Between a vacuum robot's brush motor and its roller stands one intermediate shaft: gears drive it, and a toothed belt leaves it. Design the part that turns on that shaft. Heights are from the drive plate's thrust face.

- Shaft: a fixed steel pin, 2 mm across, supported at both ends. The cover's thrust face is at 10.8 mm.
- Motor pinion: acetal, module 0.5, 14 teeth shifted +0.3, 20° pressure angle, 15.5 mm away, reaching up to 5.5 mm. Ratio 3.43.
- Belt: GT2, 2 mm pitch, 6 mm wide, 55 teeth, at heights 3.8 to 9.8 mm. It drives a 26-groove pulley 35.9 mm away. Ratio 2.17.
- The other pulley guides the belt's edge on the cover side only. This part must guide the opposite edge.
- Torque at motor stall: 0.14 N·m. Speed: up to 2,800 rpm.
- Needed: 50,000 a year.

Gear and pulley are moulded together in nylon, which runs well against the acetal pinion and on the steel pin.

The first ratio asks for 48 teeth and the second for 12 belt grooves. The belt wraps 166° of the small pulley, so five teeth share the pull of 0.14 / 0.0038 = 37 N at stall. Between groove and bore 1.7 mm of material remains.

The gear is 3.4 mm wide, and its face ends 0.2 mm short of the belt. At 24.7 mm across it towers over the 7.1 mm pulley, so it doubles as the belt's flange and no separate rim is needed. The pulley is 7 mm long for the 6 mm belt and has no flange at its free end, so the belt slips on from there.

The gear's outer face is recessed 1.5 mm to thin its web. The total length of 10.4 mm leaves 0.4 mm of end float.

CAD program (CadQuery, mm):

```python
"""Idler gear. z = 0 is its outer face, 0.2 mm above the drive plate's thrust face at the middle of its end float."""

from math import acos, cos, degrees, pi, radians, sin, tan
import cadquery as cq

LEAD_IN = 0.3
WHEEL_STAGES = [(0.5, 14, 48), (0.6, 13, 45), (0.8, 12, 60)]  # module, pinion, wheel; the last wheel is internal
SHIFT = 0.3
BACKLASH = 0.1
GEAR_HUB = 7.6
BELT_TEETH = (12, 26)


def polar(centre, r, angle):
    return centre[0] + r * cos(radians(angle)), centre[1] + r * sin(radians(angle))


PULLEY_D = [2 * n / pi - 0.5 for n in BELT_TEETH]


def gear(module, teeth, shift, thinner=BACKLASH / 2, tip=1.0, root=1.25):
    """Involute teeth, 20 degrees, one of them on +x."""
    pitch = module * teeth / 2
    base, low, high = pitch * cos(radians(20)), pitch + module * (shift - root), pitch + module * (shift + tip)
    middle = (max(low, base) + high) / 2 - 0.15 * module

    def involute(r):
        a = acos(min(base / r, 1))
        return tan(a) - a

    def half(r):
        thickness = module * (pi / 2 + 2 * shift * tan(radians(20))) - thinner
        return degrees(thickness / (2 * pitch) + involute(pitch) - involute(r))

    def at(r, s, n):
        return polar((0, 0), r, 360 * n / teeth + s * half(r))

    outline = cq.Workplane("XY").moveTo(*at(low, -1, 0))
    for k in range(teeth):
        outline = (
            outline.threePointArc(at(middle, -1, k), at(high, -1, k))
            .lineTo(*at(high, 1, k))
            .threePointArc(at(middle, 1, k), at(low, 1, k))
        )
        if k < teeth - 1:
            outline = outline.lineTo(*at(low, -1, k + 1))
    return outline.close()


def pulley(teeth, d, start, end):
    """GT2 grooves."""
    grooves = (
        cq.Workplane("XY", origin=(0, 0, start))
        .polarArray(d / 2 - 0.2, 0, 360, teeth)
        .circle(1.14 / 2)
        .extrude(end - start)
    )
    return cq.Workplane("XY", origin=(0, 0, start)).circle(d / 2).extrude(end - start).cut(grooves)


def wheel_of(stage):
    return gear(stage[0], stage[2], -SHIFT)


recess = cq.Workplane("XY").circle(19.4 / 2).circle(GEAR_HUB / 2).extrude(1.5)

idler = (
    wheel_of(WHEEL_STAGES[0])
    .extrude(3.4)
    .cut(recess)
    .union(pulley(BELT_TEETH[0], PULLEY_D[0], 3.4, 10.4))
    .faces("<Z")
    .workplane(origin=(0, 0, 0))
    .cskHole(2.2, 2.2 + 2 * LEAD_IN, 90)
)

result = idler
```
